An amber beacon hangs under the sensor head of a tow tug, and this shelf holds it between the head's two side cheeks. Taking the beacon's axis as datum, the cheeks' inner faces are 91 mm to either side, and at this height they extend from 49 mm behind the axis to 53 mm ahead of it. Each inner face already carries a pressed-in M5 nut for the hood, 8 mm across flats, with its centre 23 mm ahead of the axis and 6 mm below the beacon's seat. The beacon weighs 0.22 kg, has a round seat of 80 mm with M5 threads 10 mm deep at 30 mm to the left and right, and sends one 5 mm cable up through its centre; the head stands indoors on a mast that shakes over floor joints, and sixty tugs a year need one each.

With 0.22 kg to carry, the shelf is sized by its welds and by the beacon's seat, not by stress. It is a plain rectangle of 4 mm S235, laser-cut and powder coated with the mast.

Its 182 mm length fills the space between the cheeks exactly, so it sets their distance while both ends are welded and afterwards ties them together. The welds, 3 mm fillets, run along the top only: underneath, the hood's nuts leave 2 mm at most, and a bead there would run into them. Across that, 84 mm covers the beacon's 80 mm seat with 2 mm to spare on each side, and stays within the cheeks' edges.

The two 5.5 mm holes take M5 screws from above. A 10 mm screw leaves 6 mm of thread in the beacon, safely short of the bottom. The 16 mm hole in the middle is generous for a 5 mm cable, so it can be threaded from below and does not bear on the cut edge. No fold is needed over so short a span.

The part in FreeCAD (millimetres):

```python
"""Beacon shelf."""

import FreeCAD as App
import Part
from FreeCAD import Vector

SIDES = (-1, 1)  # right, left
SKIN = 3
CLEAR = {3: 3.4, 4: 4.5, 5: 5.5, 6: 6.6, 8: 9, 10: 11, 12: 13.5, 16: 17.5}  # clearance holes by thread
COVER_GAP = 2
HOOD_HALF = 100
CHEEK_T = 4
BEACON_SCREW_Y = 30
CHEEK_IN = HOOD_HALF - SKIN - COVER_GAP - CHEEK_T

shelf = Part.makeBox(84, 2 * CHEEK_IN, CHEEK_T, Vector(-84 / 2, -CHEEK_IN, 0))
holes = [Part.makeCylinder(8, CHEEK_T + 2, Vector(0, 0, -1))]
for s in SIDES:
    holes.append(Part.makeCylinder(CLEAR[5] / 2, CHEEK_T + 2, Vector(0, s * BEACON_SCREW_Y, -1)))
shelf = shelf.cut(holes)

result = shelf
Part.show(result)
```
